Seal a robot's shoulder covers against hosing and short immersion. Each arm has two covers, left and right, mirror images with the same rim; 2,000 seals a year.

Coordinates are x forward and z up, from the base axis at the foot. The cast rim is 4.8 mm wide. Its outer line runs round R69 at (50, 345), down a full R400 flank to an R4 corner at (-67, 202), along the bottom to an R4 corner at (62, 202), and back up a hollow R125.

Seven M4 screws stand at 62/407, 112/333, 71/266, 60/204, -64.5/204, -43.5/298 and -11.5/361, in round ears on the rim's inner side. A Ø6 metal sleeve round each holds the cover 1.3 mm off the rim. Covers come off for service and go back on.

A moulded cover is never quite flat, so the seal has to take up differences at low force. Closed-cell nitrile foam does that. At 2 mm free and 1.3 mm fitted it is squeezed by 35%.

It is a flat frame cut on a steel-rule die. The die is cheap, and one shape serves both sides because the foam can be turned over. The band is 4.4 mm wide and starts 0.3 mm inside the rim's edge, so it doesn't show.

Six of the screws' centres lie just inward of that band, and their holes cut into it. The seventh, at -11.5/361, stands 3.5 mm inward, and its hole stays clear of the band. Round each screw the foam widens into an ear of 5.35 mm radius that runs out to the rim, so water cannot get round the screw. The holes are 4.5 mm and stretch over the 6 mm sleeves. They seal there, and they hold the gasket on its cover while it is fitted.

The model, in build123d:

```python
"""Shoulder gasket, drawn lying flat: x is forward, y is the height that the brief calls z, and the foam's thickness is along z."""

import math
from build123d import *

J2_X, J2_Z = 50, 345
WALL = 5
GASKET = 2
SHOULDER_R = 69
SHOULDER = [(J2_X, J2_Z, SHOULDER_R), 400, (-67, 202, 4), (62, 202, 4), -125]
SHOULDER_SCREWS = [(62, 407, 79), (112, 333, -11), (71, 266, -25), (60, 204, -45), (-64.5, 204, 225), (-43.5, 298, 156), (-11.5, 361, 149)]
CLEAR = {3: 3.4, 4: 4.5, 5: 5.5, 6: 6.6, 8: 9, 10: 11, 16: 17.5}


def polar(r, degrees):
    return r * math.cos(math.radians(degrees)), r * math.sin(math.radians(degrees))


def blended(rounds):
    """Puts a circle in the place of each bare radius: the one that touches both its neighbours."""
    circles = []
    for before, this, after in zip(rounds[-1:] + rounds, rounds, rounds[1:] + rounds[:1]):
        if not isinstance(this, tuple):
            a, b, span = abs(this - before[2]), abs(this - after[2]), math.dist(before[:2], after[:2])
            swing = math.copysign(math.acos((a * a + span * span - b * b) / (2 * a * span)), this)
            angle = math.atan2(after[1] - before[1], after[0] - before[0]) + swing
            this = (before[0] + a * math.cos(angle), before[1] + a * math.sin(angle), this)
        circles.append(this)
    return circles


def tangents(circles):
    """The outward normals where the outline meets and leaves each circle."""
    normals = []
    for (x0, z0, r0), (x1, z1, r1) in zip(circles, circles[1:] + circles[:1]):
        angle = math.atan2(z1 - z0, x1 - x0) - math.acos(round((r0 - r1) / math.hypot(x1 - x0, z1 - z0), 11))
        normals.append(Vector(math.cos(angle), 0, math.sin(angle)))
    return list(zip(normals[-1:] + normals, normals))


def outline(rounds, y, inset=0.0):
    """The side outline round these circles at y, moved inward by inset. Corners keep a radius of 1.5."""
    moved, circles = [], blended(rounds)
    for given, (x, z, r), (a, b) in zip(rounds, circles, tangents(circles)):
        radius = max(r - inset, 1.5) if r > 0 else r - inset
        shift = (a + b) * ((radius - r + inset) / (1 + a.dot(b))) if radius != r - inset else Vector()
        moved.append((x - shift.X, z - shift.Z, radius) if isinstance(given, tuple) else radius)
    circles, arcs, edges = blended(moved), [], []
    for (x, z, r), (a, b) in zip(circles, tangents(circles)):
        middle = (a + b).normalized() * math.copysign(1, r * (a.X * b.Z - a.Z * b.X))
        arcs.append([Vector(x, y, z) + way * r for way in (a, middle, b)])
    for arc, after in zip(arcs, arcs[1:] + arcs[:1]):
        edges.append(Edge.make_three_point_arc(*arc))
        if (after[0] - arc[2]).length > 0.01:
            edges.append(Edge.make_line(arc[2], after[0]))
    return Wire(edges)


def flat_face(rounds, inset=0.0):
    """The same outline, lying in the plane of x and y."""
    return Face(outline(rounds, 0, inset)).transform_shape(Plane.XZ.forward_transform)


outer = flat_face(SHOULDER, 0.3)
inner = flat_face(SHOULDER, WALL - 0.3)
holes = SHOULDER_SCREWS
size = 4

with BuildPart() as sheet:
    with BuildSketch():
        add(inner)
        for x, y, *angle in holes:
            if angle:
                ear = CLEAR[size] / 2 + 3.1
                add(flat_face([(x, y, ear), (x + polar(7, *angle)[0], y + polar(7, *angle)[1], ear + 2)]), mode=Mode.SUBTRACT)
        opening = faces()
        add(outer, mode=Mode.REPLACE)
        add(opening, mode=Mode.SUBTRACT)
        with Locations([hole[:2] for hole in holes]):
            Circle(CLEAR[size] / 2, mode=Mode.SUBTRACT)
    extrude(amount=GASKET)

result = sheet.part
```
